A reformer's hand loop hangs on a soft braided rope, 8 mm thick, which is hitched through an eye at the loop's end. Design that eye.

Take the rope's centre as datum. The hand loop's sewn end begins 30 mm away: four layers of 2 mm webbing, 50 mm wide, 8.6 mm thick at the tip and about 12 mm thick 60 mm further on. The eye is sewn to the outside of this stack. The rope pulls with up to 300 N, straight away from the loop, and users change loops by undoing the hitch. Hands and wrists touch this place, so nothing hard. Each machine has two, which makes 3,000 a year.

Nothing hard may touch the hand, so the eye is a folded strip of the same kind of webbing, 2 mm thick, cut and sewn.

The fold has an inner radius of 4.2 mm, which lets the 8 mm rope through with little slack. Its two legs are 90 mm long. The first 30 mm bridge the space to the loop's end, and the other 60 mm lap over the stack for the stitching. The legs spread slightly, to 12 mm apart at their ends, because the stack thickens in that direction; so they lie flat on it.

A width of 38 mm leaves 6 mm of the 50 mm loop bare on each side, so the seam stays clear of the loop's edges. Two legs of 38 x 2 mm carry 300 N with 2 MPa; the seam is the part to test. The strip is about 196 mm long when flat.

CAD program (FreeCAD, mm):

```python
"""Loop eye."""

from math import atan2, cos, sin
import FreeCAD as App
import Part
from FreeCAD import Vector

WEB_T = 2
LOOP_EYE = (90, 4.2, 6, 38)


def loop(length, radius, gap, width):
    """Webbing folded round the origin, the rope's centre; at x = length its legs are 2 * gap apart."""
    close = atan2(radius - gap, length)
    outer = radius + WEB_T
    z = -width / 2

    def leg(r, along):
        """Point on the upper leg: r from the bend's centre, square to the leg, and along from the bend's end."""
        return Vector(
            r * sin(close) + along * cos(close),
            r * cos(close) - along * sin(close),
            z,
        )

    def lower(point):
        """The same point on the lower leg."""
        return Vector(point.x, -point.y, point.z)

    outer_bend, outer_end = leg(outer, 0), leg(outer, length)
    inner_bend, inner_end = leg(radius, 0), leg(radius, length)

    profile = Part.Wire([
        Part.LineSegment(outer_end, outer_bend).toShape(),
        Part.Arc(outer_bend, Vector(-outer, 0, z), lower(outer_bend)).toShape(),
        Part.LineSegment(lower(outer_bend), lower(outer_end)).toShape(),
        Part.LineSegment(lower(outer_end), lower(inner_end)).toShape(),
        Part.LineSegment(lower(inner_end), lower(inner_bend)).toShape(),
        Part.Arc(lower(inner_bend), Vector(-radius, 0, z), inner_bend).toShape(),
        Part.LineSegment(inner_bend, inner_end).toShape(),
        Part.LineSegment(inner_end, outer_end).toShape(),
    ])
    return Part.Face(profile).extrude(Vector(0, 0, width))


result = loop(*LOOP_EYE)
Part.show(result)
```
